A tall hospital robot needs a spine. It stands on a 6 mm plate with two M8 clearance holes, 20 mm either side of the centre. Heights are from its foot. Brackets up to 4 mm thick hang on its front at 42, 309, 716 and 1,159 mm, and on its back at 301, 604, 904 and 1,106. Each has screw holes 20 mm either side of the centre and two 4.1 mm dowel holes 15 mm above and below its height. The electronics also need fixing points in between, up to 1,269. Side gussets bring M5 screws at 31 and 79 mm. The head's roof is at 1,426. An examination arm at 716 tilts the spine with up to 30 Nm, and its camera should hardly move. A shove at 1,173 can reach 57 N. We make 20 robots a year.

So many fixing points would mean dozens of tapped holes in a plain tube. A stock 40 × 80 section in 6063 has T-slots on every side, two of them 40 mm apart on each broad face, just where the brackets want their screws. It is sawn to 1,359 mm, which passes the highest fixing and stays 67 mm under the roof.

In its weaker direction the section has about 25 cm⁴. With 30 Nm at 716 mm it leans 30,000 × 716 / (69,000 × 250,000) = 0.0012 rad, so a camera 0.75 m out drops by about a millimetre.

The section's two cores are tapped M8, 22 mm deep, for the foot. T-slots let a bracket slide or tilt, so sixteen holes of 3.98 mm are reamed through the 4 mm wall on the centre lines, for 4 mm dowels. These fix each bracket's height at assembly without measuring.

CAD program (build123d, mm):

```python
"""Mast. A 40 x 80 section with six 8 mm T-slots, tapped M8 at its foot, and reamed for the dowels between the slots."""

import math
from build123d import *

X = Vector(1, 0, 0)
Z = Vector(0, 0, 1)
SIDES = (1, -1)  # left, right
screen_z = 1440
bridge_z = 275
bridge_t = 6
bridge_top_z = bridge_z + bridge_t
mast_x, mast_d, mast_w, mast_top_z, slot_pitch, slot_lip, slot_depth = 8, 40, 80, 1640, 40, 4.3, 12.2
mast_front, mast_back, mast_slot_y = mast_x + mast_d / 2, mast_x - mast_d / 2, slot_pitch / 2
dowel_seat = 3.98
mast_dowel_pitch = 30
deck_rib_z, skirt_rib_z, column_rib_z, head_rib_zs = 323, 582, 885, (1185, 1387)
apron_z = 590
mount_z = 997


def outline(points):
    """A face in XY through points (x, y), or (x, y, radius) at a rounded corner."""
    spots, corners = [Vector(*p[:2]) for p in points], []
    for k, (point, here) in enumerate(zip(points, spots)):
        if len(point) < 3:
            corners.append([here])
            continue
        back, on = (spots[k - 1] - here).normalized(), (spots[(k + 1) % len(spots)] - here).normalized()
        half, r = math.radians(back.get_angle(on)) / 2, point[2]
        corners.append([here + back * r / math.tan(half), here + (back + on).normalized() * (r / math.sin(half) - r), here + on * r / math.tan(half)])
    edges = []
    for corner, following in zip(corners, corners[1:] + corners[:1]):
        if len(corner) == 3:
            edges.append(Edge.make_three_point_arc(*corner))
        if (following[0] - corner[-1]).length > 1e-6:
            edges.append(Edge.make_line(corner[-1], following[0]))
    face = Face(Wire(edges))
    return face if face.normal_at().Z > 0 else -face


def mirrored(half):
    """An outline's points from those of its +x half."""
    return half + [(-p[0], *p[1:]) for p in half[::-1]]


def rod(start, way, d, length):
    return Solid.make_cylinder(d / 2, length, Plane(start, z_dir=way))


def cut(*tools):
    add(list(tools), mode=Mode.SUBTRACT)


def drill(points, way, d, depth):
    cut(*(rod(p, way, d, depth) for p in points))


carriers = {mast_front: (deck_rib_z, apron_z, mount_z, screen_z), mast_back: (skirt_rib_z, column_rib_z, *head_rib_zs)}


def mast_dowels(x, *zs):
    """Each rib and bracket hangs on two dowels, which give it its height and hold it level."""
    return [(x, 0, z + s * mast_dowel_pitch / 2) for z in zs for s in SIDES]


slot = outline(mirrored([(4.1, 1), (4.1, -slot_lip), (9, -slot_lip), (9, -6.5), (4.5, -slot_depth)]))
mouths = [(s * mast_d / 2, y, -s * 90) for s in SIDES for y in (-mast_slot_y, mast_slot_y)] + [(0, mast_w / 2, 0), (0, -mast_w / 2, 180)]
with BuildPart() as p:
    with BuildSketch():
        RectangleRounded(mast_d, mast_w, 4)
        add([Pos(x, y) * Rot(0, 0, turn) * slot for x, y, turn in mouths], mode=Mode.SUBTRACT)
        add(outline(mirrored([(4, -12.5), (16, -7), (16, 7), (4, 12.5)])), mode=Mode.SUBTRACT)
        with GridLocations(1, slot_pitch, 1, 2):
            Circle(3.4, mode=Mode.SUBTRACT)
    extrude(amount=mast_top_z - bridge_top_z)
    drill([(0, s * mast_slot_y, 0) for s in SIDES], Z, 8, 22)
    for x, zs in carriers.items():
        drill(mast_dowels(x - mast_x, *(z - bridge_top_z for z in zs)), X * math.copysign(1, mast_x - x), dowel_seat, 6)

result = p.part
```
